Needed: a tail piece for a quadcopter that holds two video antennas and one SMA bulkhead socket.

Datum: midway between two 5 mm standoffs at x ±11, at the top of the part below; y is forward. The top plate is 17 mm above and closes the standoffs.

The antennas have 3 mm stems with thin leads already attached, so the leads can't be threaded through a closed hole. They should point up and away from each other. Propeller discs of 76.2 mm radius turn about (±99.2, 12.1), and nothing may reach them, antennas included. The SMA thread needs a 6.5 mm hole, and another lead passes beside it.

A tilting GPS tray hinges at y −34.7, 4 mm below the datum. Its front wall, 4 mm ahead of the hinge, must be stopped at 12° tail down.

Crashes bend the antennas often. The shop can't print flexible plastic. Make 1,500 a year.

Antennas survive crashes if their root gives way, so the piece is moulded TPU. Two sleeves with 5.2 mm bores slide on the standoffs. They are 17.3 mm high in a 17 mm space, so the top plate holds them without screws.

Each socket leans 35° from upright and points 43° outward from straight back. The antenna's axis then clears the propeller disc by 6.9 mm in plan. A 2.6 mm bore grips the 3 mm stem for about 8 mm, down to a step 9 mm below the mouth. A 1 mm slit lets the lead in from the side. It reaches 8 mm from the bore's axis, and so opens into the window of the yoke, the 5 mm thick web between the sleeves: the lead goes down the window and slides across into its hole. At 6.7 mm the slit would stop about 1 mm short of the window at the yoke's top face. It leans, and would open into the window from 1.4 mm further down, but the bridge left above would keep the lead out of its hole.

Between the sockets a platform 3.5 mm thick slopes down to the rear, with the 6.5 mm SMA hole and a slit 4.2 mm lead hole. Its end is cut to meet the GPS tray at 12°.

The four leaning bores point three ways. They form on loose steel pins laid in by hand, which is slower per shot but spares angled slides at 1,500 a year.

CAD program (CadQuery, mm):

```python
"""Antenna mount."""

import math
import cadquery as cq

STANDOFF_D, STANDOFF_L = 5, 25
SLEEVE_BORE = STANDOFF_D + 0.2
SLEEVE_SQUEEZE = 0.3  # the top plate presses the TPU rings down by this much
LEAD_IN = 0.3
TPU_DRAFT = 0.5
TAIL_POST = (11, -91.8)
TAIL_SLEEVE = [(6.5, 3), (8.5, 4.3), (13.5, 4.3), (15.3, 2.5)]
TAIL_WEB_Y = -0.5
KNUCKLE_L = 20
FORK_H = 8
HINGE_Y, HINGE_Z = -34.7, FORK_H / 2
ANTENNA_H, ANTENNA_RING_D = STANDOFF_L - FORK_H + SLEEVE_SQUEEZE, 9.2
YOKE_Z = (5, 10)
YOKE_OUTLINE = [*TAIL_SLEEVE, (15.3, -5.5), (11, -10.5), (6, -12)]
YOKE_WINDOW = [(3.7, TAIL_WEB_Y), (5.3, -5), (3.3, -7), (0, -8.5)]
PLATFORM_OUTLINE = [(5, -10.5), (5, -15.4), (9.4, -21), (8, -34.4)]
PLATFORM_SLOPE, PLATFORM_T, PLATFORM_L, PLATFORM_BEVEL = 20, 3.5, 20, 0.8
PLATFORM_CREST = (-15.4, 16)
GUSSET_OUTLINE, GUSSET_DROP = [(8, -12.5), (11.5, -19), (9, -20.5)], 1.2
SMA_D, SMA_AT = 6.5, 14  # standard SMA bulkhead
LEAD_D, LEAD_AT = 4.2, 4.6
SOCKET_TOP, SOCKET_LEAN, SOCKET_TURN = (12.1, -16.4, 15.5), 35, 43
SOCKET_R, SOCKET_L, SLIT = 4.7, 11.5, 1
SLIT_REACH = 8  # from a socket's axis into the yoke's window, at the yoke's top face too
SOCKET_BORE, SOCKET_DEPTH, SOCKET_LEAD_D = 2.6, 9, 1.6  # grips a 3 mm antenna stem, which stops on the step to its lead's hole
GPS_W = 27
GPS_FLOOR = 4.2
KNUCKLE_R = FORK_H / 2
GPS_HIGH = 12


def both_sides(half):
    """A closed outline from its right half."""
    return [*half, *((-p[0], *p[1:]) for p in reversed(half) if p[0])]


def pair(x, y):
    return [(x, y), (-x, y)]


def socket_plane(side):
    """The mouth of an antenna socket, which leans back and outward; its x points down the slit."""
    lean, turn = math.radians(SOCKET_LEAN), math.radians(SOCKET_TURN)
    out = cq.Vector(side * math.sin(turn), -math.cos(turn), 0)
    return cq.Plane(
        origin=(side * SOCKET_TOP[0], *SOCKET_TOP[1:]),
        xDir=out * -math.cos(lean) + cq.Vector(0, 0, math.sin(lean)),
        normal=out * math.sin(lean) + cq.Vector(0, 0, math.cos(lean)),
    )


def platform_plane():
    """The top of the sloping platform, from its crest."""
    slope = math.radians(PLATFORM_SLOPE)
    return cq.Plane(origin=(0, *PLATFORM_CREST), xDir=(1, 0, 0), normal=(0, -math.sin(slope), math.cos(slope)))


def antenna_blank():
    """The antenna mount without its leaning bores."""
    slope = platform_plane()
    plate = [slope.toWorldCoords((0, -s, -t)) for s, t in ((0, 0), (PLATFORM_L, 0), (PLATFORM_L, PLATFORM_T), (2.5, PLATFORM_T))]
    side = [(PLATFORM_OUTLINE[0][1], YOKE_Z[0]), (PLATFORM_OUTLINE[0][1], YOKE_Z[1]), *((p.y, p.z) for p in plate), (YOKE_OUTLINE[-1][1], YOKE_Z[0])]
    profile = cq.Workplane("YZ").polyline(side).close().extrude(KNUCKLE_L, both=True)
    holder = cq.Location((0, HINGE_Y, HINGE_Z - FORK_H), (GPS_HIGH, 0, 0))
    stop = holder * cq.Location((0, KNUCKLE_R, GPS_FLOOR), (-TPU_DRAFT, 0, 0))
    gps = cq.Workplane("XY").box(GPS_W, GPS_W, GPS_W, centered=(True, False, False)).translate((0, -GPS_W, 0))

    mount = (
        cq.Workplane("XY")
        .polyline(both_sides(PLATFORM_OUTLINE)).close()
        .extrude(STANDOFF_L)
        .intersect(profile)
        .cut(cq.Workplane(obj=gps.val().moved(stop)))  # its end is the GPS holder's upper stop
    )
    mount = (
        mount.faces(cq.selectors.DirectionMinMaxSelector(slope.zDir, True))
        .edges()
        .filter(lambda e: abs(e.Center().x) > PLATFORM_OUTLINE[-1][0])
        .chamfer(PLATFORM_BEVEL)
    )

    below = cq.Workplane(slope).workplane(offset=-GUSSET_DROP).rect(100, 100).extrude(-STANDOFF_L)
    gusset = (
        cq.Workplane("XY")
        .polyline(both_sides(GUSSET_OUTLINE)).close()
        .extrude(STANDOFF_L)
        .intersect(profile)
        .intersect(below)
    )
    yoke = (
        cq.Workplane("XY", origin=(0, 0, YOKE_Z[0]))
        .polyline(both_sides(YOKE_OUTLINE)).close()
        .polyline(both_sides(YOKE_WINDOW)).close()
        .extrude(YOKE_Z[1] - YOKE_Z[0])
    )
    mount = mount.union(gusset).union(yoke)
    for post in pair(TAIL_POST[0], 0):
        mount = mount.union(cq.Workplane("XY").pushPoints([post]).circle(ANTENNA_RING_D / 2).extrude(ANTENNA_H, taper=TPU_DRAFT))

    for hand in (1, -1):
        mount = mount.union(
            cq.Workplane(socket_plane(hand)).transformed(rotate=(0, 0, 30)).polygon(6, 2 * SOCKET_R).extrude(-SOCKET_L)
        )
    for hand in (1, -1):  # slits, through which the antennas' leads are pushed in
        mount = mount.cut(
            cq.Workplane(socket_plane(hand))
            .workplane(offset=1)
            .center(SLIT_REACH / 2, 0)
            .rect(SLIT_REACH, SLIT)
            .extrude(-SOCKET_L - 6)
        )
    mount = mount.cut(
        cq.Workplane(slope)
        .workplane(offset=1)
        .center(0, (6 - LEAD_AT) / 2 + 0)
        .rect(SLIT, LEAD_AT + 6)
        .extrude(-ANTENNA_H)
        if False
        else cq.Workplane(slope)
        .workplane(offset=1)
        .center(0, -LEAD_AT + (LEAD_AT + 6) / 2)
        .rect(SLIT, LEAD_AT + 6)
        .extrude(-ANTENNA_H)
    )
    return (
        mount.copyWorkplane(cq.Workplane("back"))
        .pushPoints(pair(TAIL_POST[0], 0))
        .cskHole(SLEEVE_BORE, SLEEVE_BORE + 2 * LEAD_IN, 90)
    )


def antenna_bores():
    """The leaning bores. A socket has a mouth, the seat of the antenna's stem, and a hole for its lead; the platform takes an SMA bulkhead and a lead."""
    bottom = -SOCKET_L - 3
    socket = [(SOCKET_BORE / 2 + LEAD_IN, 0), (SOCKET_BORE / 2, -2 * LEAD_IN), (SOCKET_BORE / 2, -SOCKET_DEPTH), (SOCKET_LEAD_D / 2, -SOCKET_DEPTH),
              (SOCKET_LEAD_D / 2, bottom)]
    holes = [(cq.Location(socket_plane(side)), socket) for side in (1, -1)]
    holes += [(cq.Location(platform_plane()) * cq.Location((0, -at, 0)), [(d / 2, 0), (d / 2, -PLATFORM_T - 1)])
              for at, d in ((SMA_AT, SMA_D), (LEAD_AT, LEAD_D))]
    bores = []
    for mouth, wall in holes:
        bore = cq.Workplane("XZ").polyline([(0, 0), *wall, (0, wall[-1][1])]).close().revolve(360, (0, 0, 0), (0, 1, 0))
        bores.append(bore.val().moved(mouth))
    return bores


mount = antenna_blank()
for bore in antenna_bores():
    mount = mount.cut(cq.Workplane(obj=bore))

result = mount
```
